Leads run along a channel in the middle of a UV-C mirror trough and must be hidden from the tube's light by this strip. It also blocks two end housings, which would come loose if they slid 4 mm toward each other. From the trough's back and the fixture's middle: the channel is 44 mm wide outside with walls 8 mm high; the housings' holder faces stand at ±219.1 mm, each with a lead opening up to height 8.7; M5 threaded posts at ±129 mm end at height 9. The trough's floor is 0.5 mm thick. The tube's underside may be as low as 19.5 mm. The strip is seen, wiped with alcohol, and taken off by the fitter. Yearly need: 20,000.

Length does the blocking. At 437.8 mm between faces 438.2 mm apart, the strip lets the housings creep 0.4 mm in all, a tenth of the way to coming loose, yet still drops in by hand.

It is a shallow inverted channel of 0.5 mm polished 430 stainless, to match the mirror and need no paint. Resting on the posts, its underside is at 9 mm, above the lead openings. Its legs come down outside the channel's walls to 2 mm from the back, so no direct light reaches the leads from the side. The inside width of 44.6 mm leaves 0.3 mm on each side.

The screw holes are 5.8 mm for M5, to take up the spread of the welded posts. The edges have an inside radius of 1.5 mm. A progressive die pierces and folds it from film-covered coil.

The model, in CadQuery:

```python
"""Cover. Its top is at z = 0, which lies 9.5 mm from the trough's back."""

import cadquery as cq

FACE_X = 438.2 / 2
T = 0.5  # thickness
COVER_L, COVER_W, COVER_R, COVER_LEG = 2 * FACE_X - 0.4, 45.6, 1.5, 5.5
COVER_H = COVER_LEG + COVER_R + T
SCREW_X = 129
SCREW_HOLE = 5.8

inside = (
    cq.Workplane("XY", origin=(0, 0, -COVER_H))
    .box(COVER_L, COVER_W - 2 * T, COVER_H - T, centered=(True, True, False))
    .edges("|X and >Z")
    .fillet(COVER_R)
)

cover = (
    cq.Workplane("XY", origin=(0, 0, -COVER_H))
    .box(COVER_L, COVER_W, COVER_H, centered=(True, True, False))
    .edges("|X and >Z")
    .fillet(COVER_R + T)
    .cut(inside)
    .faces(">Z")
    .workplane(origin=(0, 0, 0))
    .pushPoints([(-SCREW_X, 0), (SCREW_X, 0)])
    .hole(SCREW_HOLE)
)

result = cover
```
